The rearmost part of a servo motor: a cover that keeps coolant spray off the encoder and comes off when the encoder is serviced.

It slides over a round rim, 103.96 mm in diameter and 5 mm high, which holds an O-ring of 1.5 mm cord in a groove. The rim stands on a 5 mm plate, and the plate's rear face is the datum. Inside, the encoder is 58 mm across and its plugs reach 30.3 mm above the datum; a lead bends down at up to 46.5 mm from the axis. Four M4 x 40 screws go through cover and plate into threads that begin 5 mm below the datum, on a 61 mm radius at 45 degrees and every 90. Length behind the datum should stay under 45 mm. IP65, up to 100 C, and someone may lean on it. Yearly need: 2,000.

The cover is a cup with an even wall, which suits pressure die casting in A380. The die parts at its mouth, and both sides taper, so it leaves the die without slides.

It is 37 mm long. With a 2.8 mm crown the room inside is 34.2 mm high, 3.9 mm more than the plugs need. The inside is at least 50.6 mm in radius, clear of the lead. The wall is between 3 and 4 mm, stiff enough to lean on.

The mouth is turned: a 104 mm bore, 6 mm deep, runs over the rim and presses on the O-ring. It starts with a short taper so that the ring is pushed in and not cut.

The screws stay outside the seal, in four lugs that reach 28 mm up the side. With 5 mm of plate below, a 40 mm screw has 7 mm left in the thread. The metal is fed through the middle of the crown, and the stub is turned off flush.

The part in CadQuery (millimetres):

```python
"""Encoder cover."""

from math import cos, radians, sin
import cadquery as cq


def polar(radius, angle):
    return radius * cos(radians(angle)), radius * sin(radians(angle))


CLEAR = {2.5: 2.9, 3: 3.4, 4: 4.5, 5: 5.5, 6: 6.6, 8: 9}
DIE_STOCK = 0.5
LENGTH = 522
NECK_END, CAP_T, COVER_D = 480, 5, 110.4
ENCODER_Z = NECK_END + CAP_T
LUG_R = 61
LUG_D = 9
LUG_L = 28
LUG_ANGLES = [45 + 90 * k for k in range(4)]
LUGS = [polar(LUG_R, a) for a in LUG_ANGLES]
CAP_RIM_D = 104
CAP_RIM_H = 5

COVER_L = LENGTH - ENCODER_Z
COVER_SEAT = [(70, 0), (CAP_RIM_D / 2 + 0.4, 0), (CAP_RIM_D / 2, 1.1), (CAP_RIM_D / 2, CAP_RIM_H + 1), (50.5, CAP_RIM_H + 2.5)]


def cover_casting():
    """Pressure die casting, parted at its mouth."""
    outline = [(51.6, -DIE_STOCK), (COVER_D / 2, -DIE_STOCK), (COVER_D / 2 - 0.7, COVER_L),
               (0, COVER_L), (0, COVER_L - 2.8), (50.6, COVER_L - 2.8)]
    profile = (
        cq.Sketch()
        .polygon([*outline, outline[0]])
        .vertices(cq.selectors.BoxSelector((50, COVER_L - 4, -1), (56, COVER_L + 1, 1)))
        .fillet(1.5)
    )
    shell = cq.Workplane("XZ").placeSketch(profile).revolve(360, (0, 0), (0, 1))
    lugs = (
        cq.Workplane("XY", origin=(0, 0, -DIE_STOCK))
        .polarArray(LUG_R - 3, LUG_ANGLES[0], 360, 4)
        .slot2D(6 + LUG_D + 0.6, LUG_D + 0.6)
        .extrude(LUG_L + DIE_STOCK, taper=1)
        .cut(cq.Workplane("XY").circle(53).extrude(COVER_L, both=True))
    )
    return shell.union(lugs)


seat = (
    cq.Workplane("XZ")
    .polyline([*COVER_SEAT, (0, COVER_SEAT[-1][1]), (0, -2), (70, -2)])
    .close()
    .revolve(360, (0, 0), (0, 1))
)
screw_holes = cq.Workplane("XY").pushPoints(LUGS).circle(CLEAR[4] / 2).extrude(COVER_L, both=True)

result = cover_casting().cut(seat).cut(screw_holes)
```
